To start a singing-bird box, a finger pushes this button 5 mm to the right along the front wall with about 3 N, and a spring inside brings it back. Measured from the centre of the wall's slot (20.4 × 1.8 mm, corners of 0.5, in a wall 0.8 thick) and from the wall's outer face, it must carry an upright 1.5 mm lever pin from 3.5 left to 1.5 right, while the pin's own arc takes it from 3.8 to 5.0 mm behind the face; the lever's top lies 0.6 below the slot's centre line and the pin ends 1.6 above it. A 0.6 mm keeper plate with a 7.1 × 1.3 slot, centred 0.2 above the centre line, goes on from inside, the button may stand out 8 mm at most, and 300 a year are needed for a gold-coloured case.

Grip, guide and fork are one investment casting in brass, which saves joining three small pieces. A casting this small scatters by about 0.1 mm either way, which can use up all the play of the tang in the keeper's slot and of the wall between grip and keeper. So the tang's width and thickness and the lug's depth are cast 0.2 mm over the sizes below, and the surplus of 0.1 to 0.3 is filed off before the keeper goes on. The model shows them filed.

The guide lug is 15.4 mm long in the 20.4 slot, so the slot's ends set the 5 mm stroke. It is 1.6 high, for 0.2 of play, and 0.9 deep, so that a keeper against it leaves the wall 0.1 mm free.

Behind it a tang 7 wide and 1.2 thick passes the keeper's slot and reaches 6 mm inward. Its underside is 0.4 below the centre line, 0.2 above the lever. An open fork 1.64 wide takes the pin and lets it slide in depth along its arc. At 3 N each prong, 2.7 mm wide, sees about 5 MPa.

Outside, the grip is 19 × 5 mm and stands out 5. It narrows to a ridge with eleven beads, which give the finger hold. The slide is gilt like the case.

The model, in build123d:

```python
"""Slide. The grip's back lies on z = 0, the wall's outer face; z points outward and y up.
x = 0 is the middle of grip and fork, which travels from 3.5 left to 1.5 right of the slot's centre.
The lug runs in the wall's slot, and the tang's fork takes the start lever's pin."""

import math
from build123d import *

WALL = 0.8
SLIDE_L = 19
SLIDE_H = 5
SLIDE_TRAVEL = 5
SLOT_L = 20.4
SLOT_H = 1.8
BEADS = 11
TANG_W, TANG_T, TANG_L, SLIDE_SPARE = 7, 1.2, 6, 0.5


def polar(r, angle):
    return Vector(r, 0).rotate(Axis.Z, angle)


def heading(v):
    return math.degrees(math.atan2(v.Y, v.X))


def edges_of(rows):
    ends = [row[-2:] for row in rows]
    return [Edge.make_three_point_arc(at, row[:2], row[2:]) if len(row) == 4 else Edge.make_line(at, row) for at, row in zip(ends, rows[1:])]


def patch(rows):
    """The face inside an outline, which a line closes if it is open."""
    rows = [tuple(row)[:2] if isinstance(row, Vector) else row for row in rows]
    face = Face(Wire(edges_of(rows if math.dist(rows[0], rows[-1][-2:]) < 1e-6 else [*rows, rows[0]])))
    return face if face.normal_at().Z > 0 else -face


def xy(*points):
    return tuple(v for p in points for v in (p.X, p.Y))


def box2(x0, y0, x1, y1):
    return patch([(x0, y0), (x1, y0), (x1, y1), (x0, y1)])


def web(*nodes):
    """Faces that join round nodes (x, y, radius) by their tangents."""
    faces = []
    for (ax, ay, ar), (bx, by, br) in zip(nodes, nodes[1:]):
        a, b = Vector(ax, ay), Vector(bx, by)
        way, side = heading(b - a), math.degrees(math.acos((ar - br) / (b - a).length))
        faces.append(patch([xy(a + polar(ar, way + side)), xy(a - polar(ar, way), a + polar(ar, way - side)), xy(b + polar(br, way - side)), xy(b + polar(br, way), b + polar(br, way + side))]))
    return faces


with BuildPart() as part:
    Box(SLIDE_L, SLIDE_H, 2.2, align=(Align.CENTER, Align.CENTER, Align.MIN))
    chamfer(part.edges().group_by(Axis.Z)[-1], 0.5)
    with BuildSketch(Plane.XY.offset(2.2)):
        Rectangle(SLIDE_L - 1.6, SLIDE_H - 1.6)
    with BuildSketch(Plane.XY.offset(4.4)):
        Rectangle(SLIDE_L - 3, 1.7)
    loft()
    with Locations((0, 0, 4.3)), GridLocations((SLIDE_L - 3) / BEADS, 1, BEADS, 1):
        Sphere(0.68, rotation=(90, 0, 0))
    with BuildSketch():
        with Locations((SLIDE_TRAVEL / 2 - SLIDE_SPARE - 1, 0)):
            RectangleRounded(SLOT_L - SLIDE_TRAVEL, SLOT_H - 0.2, 0.5)
    extrude(amount=-WALL - 0.1)
    with BuildSketch(Plane.XZ.offset(TANG_T - SLOT_H / 2 + 0.1)):
        add(box2(-TANG_W / 2, -TANG_L, TANG_W / 2, 0))
        add(web((0, -3.6, 0.82), (0, -TANG_L - 1, 0.82)), mode=Mode.SUBTRACT)
    extrude(amount=-TANG_T)

result = part.part
```
